Close the rear of a robot's connection box and carry its connectors and boards; 1,200 a year, splashed with coolant.

Datum: the robot's centre line and floor (x across, z up, seen from inside). The box's rim is six-sided, of arcs joined by tangents: (x, z, radius) = (±50, 26, 11.8), (±45, 86, 27.8), (±50, 189, 11.8). The plate bears on this rim, which is 2 mm wide; inside it a 1.5 mm foam gasket lies in a step 1 mm deep. M5 screws pass at (±52, 24), (±63, 100), (±52, 191).

The harness fixes the rest:
- motor connector: body 34 × 64 mm at (0, 138), M4 at x ±16, z 96.5 and 179.5
- M12 × 1 sockets: (0, 38), (±23, 38)
- M12 × 1 air inlet and vent: (−38, 124), (−38, 152)
- M5 earth stud: (38, 126)
- M3 board posts: (±46, 51), (±46, 109), (36, 148), (36, 176)

Cables may be tugged by hand.

Everything here screws in from one side or the other, so I want threads in the plate and no loose nuts inside a closed box. That decides the thickness: 4.76 mm gives the M12 × 1 sockets nearly five turns and the M5 stud almost one diameter. The threads pass right through the plate, so they are set in liquid sealant to keep the coolant out.

The same thickness keeps the gasket pressed between screws that stand up to 104 mm apart. Steel is stiffer than aluminium at equal thickness, and its mass does no harm on a part that never moves.

The outline follows the box's rim, so no ledge collects coolant. The motor connector gets a 35 × 66 mm window with 3 mm corners, and the six M5 screws get 5.5 mm holes. The plate stays flat: it is laser cut, drilled and tapped in a jig, then painted with the threads and the faces round the earth stud masked, since its toothed washers need bare metal.

The model, in OpenSCAD:

```openscad
// Connector plate, drawn flat: x across, y up from the floor (the brief's z), and z from the outer face in toward the box.

$fn = 96;

CLEAR = 5.5;  // for M5
THICK_PLATE = 4.76;
BOX_LOW = 12;
BOX_TOP = 203;
BOX_WAIST = 86;
BOX_HALF = 75;  // half the box's width, at its waist
BOX_EDGE_HALF = 64;  // and at its top and bottom
BOX_SCREWS = [for (s = [1, -1], p = [[52, 24], [63, 100], [52, 191]]) [s * p.x, p.y]];
MOTOR_SOCKET_AT = 138;  // Han 10B housing
MOTOR_SOCKET_SCREWS = [16, 41.5];
SOCKETS = [[0, 38], [-23, 38], [23, 38]];  // data, probe, user
AIR_INLETS = [[-38, 124], [-38, 152]];
EARTH_STUD = [38, 126];
BOARD_AT = 80;
BOARD_SCREWS = [46, 29];
MEMORY_AT = [36, 162];
MEMORY_SCREWS = 14;

function corners(size, centre) =
    [for (s = [[1, 1], [-1, 1], [-1, -1], [1, -1]]) centre + [s.x * size.x, s.y * size.y]];

MEMORY_POSTS = [for (s = [1, -1]) MEMORY_AT + [0, s * MEMORY_SCREWS]];
BOARD_POINTS = corners(BOARD_SCREWS, [0, BOARD_AT]);
SOCKET_POINTS = corners(MOTOR_SOCKET_SCREWS, [0, MOTOR_SOCKET_AT]);

module rounded(size, r) {
    offset(r) square([size.x - 2 * r, size.y - 2 * r], center = true);
}

// The six-sided section of the connection box.
module box_section(inset = 0) {
    r = 14;
    hull()
        for (s = [1, -1]) {
            translate([s * (BOX_EDGE_HALF - r), BOX_LOW + r]) circle(r - inset);
            translate([s * (BOX_HALF - 30), BOX_WAIST]) circle(30 - inset);
            translate([s * (BOX_EDGE_HALF - r), BOX_TOP - r]) circle(r - inset);
        }
}

module holes_at(points, d) {
    for (p = points) translate(p) circle(d = d);
}

linear_extrude(THICK_PLATE)
    difference() {
        box_section(2.2);
        translate([0, MOTOR_SOCKET_AT]) rounded([35, 66], 3);
        holes_at(BOX_SCREWS, CLEAR);

        // tapped holes
        holes_at(concat(BOARD_POINTS, MEMORY_POSTS), 3);
        holes_at(SOCKET_POINTS, 4);
        holes_at([EARTH_STUD], 5);
        holes_at(concat(SOCKETS, AIR_INLETS), 12);  // M12 is the fine thread of sockets and unions
    }
```
